Design the beam from shoulder to elbow of a 2 kg robot arm; 200 a year.

Datum: the shoulder hub's face. Its pilot is 50 mm, with twelve M3 threads on 44 mm and a 3 mm dowel at 22 mm radius. The elbow axis is parallel, 302 mm away. The elbow drive enters from the hub's side, its output face 66 mm behind the datum. Its 74 mm flange bears 20 mm deeper, with eight M3 on 68 mm and a dowel; its 62 mm body runs on to 43 mm past the datum.

A cover seats 39 mm past the datum, with 10.8 mm of room inside and its inner edge rounded to 9.8 mm. Its outline has 45 and 40 mm end radii and sides hollowed to 2,800 mm. Ten M2.5 screws sit 3.5 mm inside it: pairs at 0, 65, 232 and 302 mm, and one at each end.

From 50 to 220 mm along, stay 10 mm past the datum; the wrist and its tool can swing by there. Leads run through. Loads: 107 N·m in any direction, with 7.5 kg hanging 148 mm behind the datum.

The hanging weight twists the beam: 7.5 × 9.81 × 0.184 = 13.5 N·m. An open tray under a plastic cover would be soft in twist, so the beam is a closed box with the leads inside.

It is sand cast in A356 with a core, since dies would not pay at 200 a year. The back sweeps out towards both bosses. To gain depth, the box rises 9.5 mm above the cover's rim, leaving 1.3 mm under the cover, and 0.8 mm at the cover's rounded edge. At its shallow middle it is 24 mm deep, with a 5 mm floor and a 4.5 mm roof. That gives about 60,000 mm⁴ about the weak axis, and 107 N·m makes 23 MPa.

A 56 mm opening over the shoulder hub lets a key reach the screws on their 44 mm circle. The elbow end is open behind the drive for its board and plugs. The drive's ledge is 12 mm thick, enough for threads 8.5 deep.

The part in FreeCAD (millimetres):

```python
"""Upper arm, along z from the shoulder axis (J2) to the elbow axis (J3), 302 mm away.
The cover lies toward -y. The brief's datum, the shoulder hub's face, is at y = -148; "past" it is toward -y, "behind" it toward +y."""

import math
import FreeCAD as App
import Part
from FreeCAD import Vector


def plane(origin, x, z):
    """The placement with its x and z axes along the given directions."""
    x, z = Vector(*x), Vector(*z)
    return App.Placement(Vector(*origin), App.Rotation(x, z.cross(x), z, "ZXY"))


UPPER_ARM = 302
J2_SEAM = 146
J3_SEAM = 84
SEAM = 0.5  # running gap between two links
BIG, SLIM = 45, 40  # barrel radii
THREADS = {2.5: (0.45, 2.05), 3: (0.5, 2.5)}  # pitch, tap drill
CLEAR = {3: 3.4}
LEAD = 0.4  # lead-in chamfer
DOWEL, DOWEL_L = 3, 8

LARGE = dict(hub=50, out_pcd=44, out_n=12)
MEDIUM = dict(flange=74, body=62)
PILOT = 2
CAP_AT = 2.5
MOUNT_AT = 20
MOUNT_N = 8
DOWEL_TURN = 90 / MOUNT_N  # the module's dowel lies between a cap screw and a mounting screw
MOUNT_THREAD = 8.5
WALL = 4
CAST_R = 3
SEAT_PLAY, LEDGE = 0.6, 12
FLOOR, OUT_GRIP, SPOT, WAY, WAY_SPOT = 9.5, 6, 6.5, 12, 16  # plate on the output hub, its screws' grip and spot face, cable way and its spot face
LUG = 8
SCREW_IN = 3.5
COVER_THREAD = 6
ARM_RIM, ARM_WAIST, ARM_CROWN = 187, 2800, 2  # the waist is a radius, the crown an angle
ARM_BACK = [(0, 154), (20, 165), (50, 171.5), (100, 172.5), (150, 171.5), (225, 164.5), (262, 154.5), (284, 138), (UPPER_ARM, 121)]  # z, depth of the back
BOX_IN, BOX_H, BOX_OPENING = 9, 9.5, 56  # the beam is a closed box that rises over the rim into the cover, with an opening over J2's screws
ARM_RAIL, ARM_FLOOR, ARM_ROOF = 13, 5, 4.5  # the walls of the tunnel in it
ARM_STEP = 0.1  # the bosses stand this far proud of the beam
ARM_SCREWS = (0, 65, 232, UPPER_ARM)
ARM_FOOT = plane((0, -J2_SEAM - PILOT, 0), (0, 0, 1), (0, -1, 0))
ARM_SEAT = plane((0, PILOT - J3_SEAM, UPPER_ARM), (0, 0, -1), (0, 1, 0))
FLIP = App.Rotation(Vector(1, 0, 0), 180)


def placed(shape, at):
    return shape.transformed(at.toMatrix())


def polar(diameter, angles):
    return [(diameter / 2 * math.cos(math.radians(a)), diameter / 2 * math.sin(math.radians(a))) for a in angles]


def circle_of(diameter, count):
    """A bolt circle. It straddles the x axis, which is left for the dowel."""
    return polar(diameter, [180 / count + 360 / count * k for k in range(count)])


def chamfered(corners):
    """A section from corners (diameter, z) or (diameter, z, chamfer), as points (radius, z)."""
    points, out = [(c[0] / 2, c[1]) for c in corners], []
    for k, corner in enumerate(corners):
        here = points[k]
        if len(corner) < 3:
            out.append(here)
            continue
        for other in (points[k - 1], points[(k + 1) % len(points)]):
            share = corner[2] / math.dist(here, other)
            out.append((here[0] + (other[0] - here[0]) * share, here[1] + (other[1] - here[1]) * share))
    return out


def turned(corners):
    points = [Vector(r, 0, z) for r, z in chamfered(corners)]
    section = Part.Face(Part.makePolygon(points + points[:1]))
    return section.revolve(Vector(0, 0, 0), Vector(0, 0, 1), 360)


def drilled_depth(d, thread):
    return thread + 3 * THREADS[d][0]


def tapped(d, thread):
    """A blind tapped hole, from z = 0 down."""
    core, deep = THREADS[d][1], drilled_depth(d, thread)
    return turned([(0, 0), (d, 0), (d, -thread), (core, -thread), (core, -deep), (0, -deep)])


def reamed(d, depth):
    """A blind dowel hole, from z = 0 down."""
    return turned([(0, 0), (d, 0), (d, -depth), (d - 0.2, -depth), (d - 0.2, -depth - 0.6), (0, -depth - 0.6)])


def module_seat(s, mouth):
    """The room for a module's flange in a barrel that ends mouth above the output face: recess, pilot bore, threads and dowel hole."""
    recess, through = s["flange"] + SEAT_PLAY, MOUNT_AT + LEDGE + 1
    body, mount_pcd = s["body"], (s["flange"] + s["body"]) / 2
    seat = turned([(0, mouth), (recess + 2 * LEAD, mouth), (recess, mouth - LEAD), (recess, -MOUNT_AT), (body, -MOUNT_AT, LEAD), (body, -through), (0, -through)])
    holes = [tapped(3, MOUNT_THREAD).translated(Vector(x, y, -MOUNT_AT)) for x, y in circle_of(mount_pcd, MOUNT_N)]
    holes += [reamed(DOWEL, DOWEL_L / 2).translated(Vector(x, y, -MOUNT_AT)) for x, y in polar(mount_pcd, [DOWEL_TURN])]
    return seat.fuse(holes)


def hub_seat(s, spot, over):
    """What a link needs to sit on an output hub: pilot recess, screw holes with spot faces, dowel hole."""
    hub = s["hub"]
    seat = turned([(0, -PILOT), (hub + 2 * LEAD, -PILOT), (hub, LEAD - PILOT), (hub, 0), (0, 0)])
    holes = []
    for x, y in circle_of(s["out_pcd"], s["out_n"]):
        holes.append(Part.makeCylinder(CLEAR[3] / 2, OUT_GRIP, Vector(x, y, 0)))
        holes.append(Part.makeCylinder(spot / 2, over, Vector(x, y, OUT_GRIP)))
    holes.append(placed(reamed(DOWEL, DOWEL_L / 2 + 0.3), App.Placement(Vector(s["out_pcd"] / 2, 0, 0), FLIP)))
    return seat.fuse(holes)


def cast_foot(s, spot=SPOT):
    """The same in a cast floor, with the cable way and a spot face for its bush."""
    way = turned([(0, 0), (WAY, 0), (WAY, OUT_GRIP), (WAY_SPOT, OUT_GRIP), (WAY_SPOT, FLOOR), (0, FLOOR)])
    return hub_seat(s, spot, FLOOR - PILOT - OUT_GRIP).fuse(way)


def cored(radius, length):
    """A round room with a filleted floor on z = 0."""
    room = Part.makeCylinder(radius, length)
    return room.makeFillet(CAST_R, [e for e in room.Edges if abs(e.CenterOfMass.z) < 0.01])


WAIST_Z = ((ARM_WAIST + BIG) ** 2 - (ARM_WAIST + SLIM) ** 2 + UPPER_ARM**2) / (2 * UPPER_ARM)  # centre of the arc that touches both ends
WAIST_X = math.sqrt((ARM_WAIST + BIG) ** 2 - WAIST_Z**2)


def arm_half_width(z):
    return WAIST_X - math.sqrt(ARM_WAIST**2 - (z - WAIST_Z) ** 2)


def waist_ends(inset):
    low, high = Vector(WAIST_X, 0, WAIST_Z), Vector(WAIST_X, 0, WAIST_Z - UPPER_ARM)
    low.normalize()
    high.normalize()
    return low * (BIG - inset), Vector(0, 0, UPPER_ARM) + high * (SLIM - inset)


def arm_outline(inset, depth):
    """Parallel to the xz plane, at y = -depth: two round ends and waisted sides."""
    low, high = waist_ends(inset)
    waist = WAIST_X - ARM_WAIST - inset
    right_low, right_high = Vector(low.x, -depth, low.z), Vector(high.x, -depth, high.z)
    left_low, left_high = Vector(-low.x, -depth, low.z), Vector(-high.x, -depth, high.z)
    arcs = [
        Part.Arc(right_low, Vector(waist, -depth, WAIST_Z), right_high),
        Part.Arc(right_high, Vector(0, -depth, UPPER_ARM + SLIM - inset), left_high),
        Part.Arc(left_high, Vector(-waist, -depth, WAIST_Z), left_low),
        Part.Arc(left_low, Vector(0, -depth, inset - BIG), right_low),
    ]
    return Part.Face(Part.Wire([arc.toShape() for arc in arcs]))


def arm_screws():
    """Each cover screw's place on the rim: z toward its head, x outward."""
    spots = [((side * (arm_half_width(z) - SCREW_IN), z), (side, 0, 0)) for z in ARM_SCREWS for side in (1, -1)]
    spots += [((0, SCREW_IN - BIG), (0, 0, -1)), ((0, UPPER_ARM + SLIM - SCREW_IN), (0, 0, 1))]
    return [plane((x, -ARM_RIM, z), out, (0, -1, 0)) for (x, z), out in spots]


def arm_beam(inset=0.0, floor=0.0, rim=ARM_RIM):
    """The beam between the bosses: its back sweeps out toward both, and falls away from a middle ridge for draft."""
    back = [Vector(0, -depth - floor, z) for z, depth in ARM_BACK]
    spline = Part.BSplineCurve()
    spline.interpolate(back)
    top, bottom = UPPER_ARM + 2 * SLIM, -2 * BIG
    rest = Part.makePolygon([back[-1], Vector(0, back[-1].y, top), Vector(0, 0, top), Vector(0, 0, bottom), Vector(0, back[0].y, bottom), back[0]])
    side = Part.Face(Part.Wire([spline.toShape()] + rest.Edges))
    right, left = [side.extrude(Vector(way, -math.tan(math.radians(ARM_CROWN)), 0) * (BIG + 10)) for way in (1, -1)]
    beam = arm_outline(inset, rim).extrude(Vector(0, rim + 1 - ARM_BACK[-1][1], 0))
    return beam.cut(right.fuse(left))


def arm_body():
    bosses = []
    for z, radius, face, out in ((0, BIG, J2_SEAM, -1), (UPPER_ARM, SLIM, J3_SEAM + SEAM, 1)):
        bosses.append(placed(Part.makeCylinder(radius, ARM_RIM - face), plane((0, -face, z), (0, 0, out), (0, -1, 0))))
    return arm_beam(ARM_STEP).fuse(bosses).removeSplitter()


def arm_box():
    """The part of the box that stands over the rim."""
    return arm_outline(BOX_IN, ARM_RIM).extrude(Vector(0, -BOX_H, 0))


def arm_tunnel():
    """The inside of the box, with rounded corners. The harness runs through it."""
    roof = ARM_RIM + BOX_H - ARM_ROOF
    tunnel = arm_beam(ARM_RAIL, ARM_FLOOR, roof)
    backs = [f for f in tunnel.Faces if isinstance(f.Surface, Part.SurfaceOfExtrusion)]
    tunnel = tunnel.makeFillet(CAST_R - 0.8, [e for f in backs for e in f.Edges if abs(e.CenterOfMass.x) > 0.01])
    return tunnel.makeFillet(CAST_R - 0.8, [e for e in tunnel.Edges if abs(e.CenterOfMass.y + roof) < 0.01])


def arm_room(top=ARM_RIM + BOX_H):
    """The cored inside: both bosses less their screw lugs, the tunnel between them, and the opening over J2."""
    floor, ledge, shelf = J2_SEAM + FLOOR, J3_SEAM - PILOT + MOUNT_AT + LEDGE, ARM_RIM - ARM_ROOF
    shoulder = Part.makeCylinder(BIG - WALL, shelf - floor)
    shoulder = shoulder.makeFillet(CAST_R, [e for e in shoulder.Edges if isinstance(e.Curve, Part.Circle)])
    shoulder = shoulder.fuse(Part.makeCylinder(BOX_OPENING / 2, top - floor)).removeSplitter()
    shoulder = placed(shoulder, plane((0, -floor, 0), (0, 0, -1), (0, -1, 0)))
    elbow = placed(cored(SLIM - WALL, top - ledge), plane((0, -ledge, UPPER_ARM), (0, 0, 1), (0, -1, 0)))
    lug = Part.makeCylinder(LUG / 2, 2 * ARM_RIM, Vector(0, 0, -ARM_RIM))
    lugs = [placed(lug, at) for at in arm_screws() if not 0 < at.Base.z < UPPER_ARM]
    room = shoulder.fuse(elbow).cut(lugs)
    return room.fuse(arm_tunnel()).removeSplitter()


arm = arm_body().fuse(arm_box())
arm = arm.cut(arm_room())
arm = arm.cut(placed(module_seat(MEDIUM, -CAP_AT), ARM_SEAT))
arm = arm.cut(placed(cast_foot(LARGE), ARM_FOOT))
arm = arm.cut([placed(tapped(2.5, COVER_THREAD), at) for at in arm_screws()])

result = arm.removeSplitter()
Part.show(result)
```
